A cover is needed to close the outer side of a slide that tensions a robot's track. It holds a plastic liner in and takes the slide's sideways push. Measure forward (+) from the idler's axis and up or down from the slide's centreline.

- It lies on a bracket's flat face, from -220 to -76, 46 mm high. M4 threads are at -213, -150 and -94, each 19 mm up and down.
- The liner, 30 mm high, runs from -162 to -76. Its peg, 12 mm across and 3.5 mm long, must be held at -150.
- A shock's eye needs a gap 28 mm wide at -126, from 15 mm outward. The part is fitted on both sides of the robot, so the eye may be above or below.
- The idler's wheels can come back to -74.
- Load: 300 N outward at the idler's axis.
- Mud and water. 200 a year.

The side load acts ahead of the slide, so leverage raises it. At the plate's front edge it becomes 300 x 162 / 86 = 565 N. There a strip 36 mm wide, ahead of the gap for the shock, spans 38 mm between two screws.

In 4 mm sheet that strip sees 565 x 38 / 4 / 96 mm³ = 56 MPa from screw to screw. The front edge also overhangs these screws by 18 mm. On their line the two holes leave 41 mm of the plate's height, which sees 565 x 18 / 109 mm³ = 93 MPa lengthwise. Even added up, 149 MPa, they stay below the 160 MPa at which 5052-H32 may yield. In 2 mm each would be four times as much, past the yield point. The 4 mm also swallows the liner's 3.5 mm peg, in a 12.2 mm hole.

The plate is flat, laser cut and anodised against mud. It is 144 mm long, so the idler's wheels still clear it by 2 mm. At 50 mm high it leaves 6 mm from each screw's centre to the edge. The gap is cut above and below, so the same plate serves both sides.

The model, in build123d:

```python
"""Guide cover."""

import math
from build123d import *

def toward(start, length, angle):
    """The point at a length and an angle from start."""
    return (start[0] + length * math.cos(math.radians(angle)), start[1] + length * math.sin(math.radians(angle)))


def bearing_of(a, b):
    """The direction from a to b, in degrees."""
    return math.degrees(math.atan2(b[1] - a[1], b[0] - a[0]))


def grid(xs, ys):
    return [(x, y) for x in xs for y in ys]


def pair(spacing, middle=0):
    return (middle + spacing / 2, middle - spacing / 2)


CLEAR = {3: 3.4, 4: 4.5, 5: 5.5, 6: 6.6, 8: 9, 10: 11}  # ISO 273 medium
belt_t = 5.5
bar_h = 8
block_h = 7
track_t = belt_t + bar_h + block_h
idler_at = (590, 197)
wheel_d, wheel_first, wheel_pitch = 110, 510, 137
wheel_ats = [(wheel_first - k * wheel_pitch, track_t + wheel_d / 2) for k in range(3)]
arm_angle = 46
arm_eye = (31, 9)
shock_open = 100
shock_sag = 5
shock_angle = 130
shock_l = shock_open - shock_sag
eye_ats = [toward(at, math.hypot(*arm_eye), arm_angle + bearing_of((0, 0), arm_eye)) for at in wheel_ats]
shock_ats = [toward(eye, shock_l, shock_angle) for eye in eye_ats]
tail_h = 26
bracket_from = -220
bracket_to = -76
bracket_h = 46
way_w = tail_h + 4
notch_y, notch_l = round(shock_ats[0][0] - idler_at[0]), 28  # room for the front shock's eye
peg_y = -150
peg_hole = 12.2
cover_t = 4
cover_h = 50
cover_screws = grid((-213, peg_y, -94), pair((bracket_h + way_w) / 2))


def holes(*rows):
    """Round holes in a sketch, each row a diameter and its places."""
    for d, places in rows:
        with Locations(*places):
            Circle(d / 2, mode=Mode.SUBTRACT)


def guide_outline(height):
    """Bracket and cover, seen from the side."""
    with BuildSketch() as s:
        with Locations((bracket_from, 0)):
            Rectangle(bracket_to - bracket_from, height, align=(Align.MIN, Align.CENTER))
        with Locations(*grid([notch_y], pair(way_w + height))):
            Rectangle(notch_l, height, mode=Mode.SUBTRACT)
    return s.sketch


with BuildPart() as p:
    with BuildSketch():
        add(guide_outline(cover_h))
        holes((CLEAR[4], cover_screws), (peg_hole, [(peg_y, 0)]))
    extrude(amount=cover_t)

result = p.part
```
